Closes the front of a drone's dry electronics tube, and is taken off at every battery change. The datum is the centre of its outer face: z into the tube, y up, x to the craft's left.

- The tube is 90 mm outside and begins at z = 3. Its bore is 88.2 for the first 6.3 mm, then narrows to 87 for sealing.
- Three 3.2 mm holes through the tube's wall lie at z = 7, at 90°, 198° and 342°.
- Six fittings with M10 x 1 threads and face seals: lamps at (±19, 26), camera (0, 26), sonar (-10, -20), depth sensor (10, -20), relief valve (0, 2).
- Slack leads need room behind the cap.
- Seals: standard 82 x 2 O-rings.
- Proof depth is 15 m. From inside, the valve opens at 0.5 bar.
- Sea water; 40 a year.

Seal faces and threads in sea water point to 6061, turned from bar and anodised. The plug is 86.9 mm across and carries two O-rings, so that one may fail. Grooves 83.8 across leave 1.6 mm for the 2 mm cord, about 19% squeeze once it is stretched. Ahead of them a pilot of 88.1 centres the cap in the tube's mouth.

Outside pressure seats the 3 mm flange on the tube. Inside, 0.05 MPa on the 87 mm bore pushes with 300 N. The three M3 screws are unevenly spaced, so the lower two take about 115 each and the top one 70. Their threads run radially into the 10 mm disc.

The disc's middle is thinned to 4 mm over 66 mm. As a plain plate, 1.24 x 0.15 x (33/4)² gives 13 MPa, which leaves ample margin for the ports. Behind it the cap is hollow, 81 mm across, for the slack leads. Two slots in the rim take a blade, because two greased O-rings hold tight.

CAD program (OpenSCAD, mm):

```openscad
// Front cap.

$fn = 96;
eps = 0.01;

SIDES = [1, -1];
HULL_D = 90;
HULL_WALL = 1.5;
SEAL_BORE = HULL_D - 2 * HULL_WALL;
CAP_PLAY = 0.1;
MOUTH = 88.2;
MOUTH_LENGTH = 6.3;
CAP_FLANGE = 3;
CAP_DISC = 10;
CAP_LENGTH = 23;
CAP_BORE = 81;
CAP_SCREW_Z = 7;
CAP_ANGLES = [90, 198, 342];  // uneven, so that a cap fits one way
CAP_WEB = [66, 4];            // the thinner middle: diameter, thickness
PRY_SLOT = [20, 2, 4];        // cutter, width, depth
CAP_NOTCH = 3.5;              // how far the slots reach from the face
GROOVES = [11.5, 16.5];
GROOVE_W = 2.7;
GROOVE_D = 83.8;
PORT = 10;
FRONT_PORTS = [
    [19, 26],    // right lamp
    [-19, 26],   // left lamp
    [0, 26],     // camera
    [10, -20],   // sonar
    [-10, -20],  // depth
    [0, 2],      // vent
];
SCREW_D = 3;
SCREW_DEPTH = 7;

PILOT_END = CAP_FLANGE + MOUTH_LENGTH - 0.3;

cutter = PRY_SLOT[0];
slot = PRY_SLOT[1];
deep = PRY_SLOT[2];
r = HULL_D / 2;
plug = (SEAL_BORE - CAP_PLAY) / 2;
pilot = (MOUTH - CAP_PLAY) / 2;

grooves = [
    for (z = GROOVES)
        each [[plug, z], [GROOVE_D / 2, z], [GROOVE_D / 2, z + GROOVE_W], [plug, z + GROOVE_W]]
];

// The half section (radius, z) of the cap.
module half_section() {
    polygon([
        [0, 0],
        [r - 0.8, 0],
        [r, 0.8],
        [r, CAP_FLANGE],
        [pilot, CAP_FLANGE],
        [pilot, PILOT_END],
        [plug, PILOT_END + 1],
        each grooves,
        [plug, CAP_LENGTH - 1.5],
        [plug - 0.8, CAP_LENGTH],
        [CAP_BORE / 2, CAP_LENGTH],
        [CAP_BORE / 2, CAP_DISC],
        [CAP_WEB[0] / 2, CAP_DISC],
        [CAP_WEB[0] / 2, CAP_WEB[1]],
        [0, CAP_WEB[1]],
    ]);
}

module ports() {
    for (p = FRONT_PORTS)
        translate([-p[0], p[1], -eps])
            cylinder(d = PORT, h = CAP_DISC + 2 * eps);
}

module pry_slots() {
    for (s = SIDES)
        translate([s * (r - deep + cutter / 2), 0, CAP_NOTCH - slot])
            cylinder(d = cutter, h = slot, $fn = 192);
}

module screw_holes() {
    for (angle = CAP_ANGLES)
        rotate([0, 0, angle])
            translate([pilot - SCREW_DEPTH, 0, CAP_SCREW_Z])
                rotate([0, 90, 0])
                    cylinder(d = SCREW_D, h = SCREW_DEPTH + eps);
}

difference() {
    rotate_extrude($fn = 360) half_section();
    ports();
    pry_slots();
    screw_holes();
}
```
